Round a robot's lifting deck, the body's top needs a removable cover that keeps hands and dirt out. With the deck off, a battery of 180 x 410 mm and the electronics must lift out past it. Production: 50 a year.

Datum: x from the robot's middle, y to the rear from its axle.
- The deck's skirt moves up and down through it: x = ±343, y = -401 to 553, corners 6 mm in radius.
- It lies on steel rails: at the sides x = 348 to 378, at the front y = -446 to -406, at the rear y = 558 to 578.
- M4 threads: x = ±357 at y = -330, 40 and 440; x = ±200 at y = 564.5.
- A front cover of 2 mm sheet ends at y = -419 and must be flush with it.
- The side walls' edges lie just outside x = ±378 and y = 578, with rear corners of 48 mm radius.

Everything that must come out lies inside the skirt's outline, so the cover can be a flat frame with one large opening. It then never has to come off for the battery.

I cut it from 2 mm 5052 sheet, flush with the front cover. It needs no bends, because rails support it on all sides. The opening is 694 x 962 mm, 4 mm clear of the skirt all round. Its corners have a radius of 10 mm, so the gap stays even there too.

That leaves strips 31 mm wide at the sides, 21 mm at the rear and 13 mm at the front. The front strip has no screws; it rests on the front rail, with a 1 mm seam to the next cover. Eight 5.5 mm holes let the M4 screws shift by 0.75 mm for the frame's errors. Edges are broken by 0.3 mm, then powder coated.

CAD program (FreeCAD, mm):

```python
"""Top cover. A frame round the deck's skirt; with the deck off, battery, wheel motors and the rear tray's units lift out through it."""

import FreeCAD as App
import Part
from FreeCAD import Vector

HALF_W = 400
HALF_L = 600
ALU = 2
EDGE_BREAK, SMALL_HOLE = 0.3, 80  # cut edges that a hand meets are brushed, but not holes of a smaller girth, which screws and controls cover
TOP_X = 378
CONSOLE_END = -419  # under the deck
SEAM_GAP = 1
REAR_R = 70
SIDE_SCREW_X, COVER_SCREW_Y, COVER_SCREW_X, REAR_SCREW_Y = 357, (-330, 40, 440), (-200, 200), 564.5  # all inside the rubber safety edge that runs under the deck's rim, so that it never comes down on their heads
SKIRT_X = 343
SKIRT_SPAN = (-401, 553)
SKIRT_T = 3
SKIRT_GAP = 4
SKIRT_L = SKIRT_SPAN[1] - SKIRT_SPAN[0]


def upright(shape):
    return [e for e in shape.Edges if abs(e.Length - ALU) < 1e-6]


COVER_SCREWS = [(s * SIDE_SCREW_X, y) for s in (1, -1) for y in COVER_SCREW_Y] + [(x, REAR_SCREW_Y) for x in COVER_SCREW_X]
brushed = True

front, r = CONSOLE_END + SEAM_GAP, REAR_R - HALF_W + TOP_X
rear = HALF_L - HALF_W + TOP_X

plate = Part.makeBox(2 * TOP_X, rear - front, ALU, Vector(-TOP_X, front, 0))
plate = plate.makeFillet(r, [e for e in upright(plate) if e.CenterOfMass.y > 0])

opening = Part.makeBox(2 * (SKIRT_X + SKIRT_GAP), SKIRT_L + 2 * SKIRT_GAP, ALU,
                       Vector(-SKIRT_X - SKIRT_GAP, SKIRT_SPAN[0] - SKIRT_GAP, 0))
opening = opening.makeFillet(2 * SKIRT_T + SKIRT_GAP, upright(opening))

screws = [Part.makeCylinder(5.5 / 2, ALU, Vector(x, y, 0)) for x, y in COVER_SCREWS]
cover = plate.cut([opening] + screws)

if brushed:
    top = max(cover.Faces, key=lambda f: f.CenterOfMass.z)
    cover = cover.makeChamfer(EDGE_BREAK, [e for w in top.Wires if w.Length > SMALL_HOLE for e in w.Edges])

result = cover
Part.show(result)
```
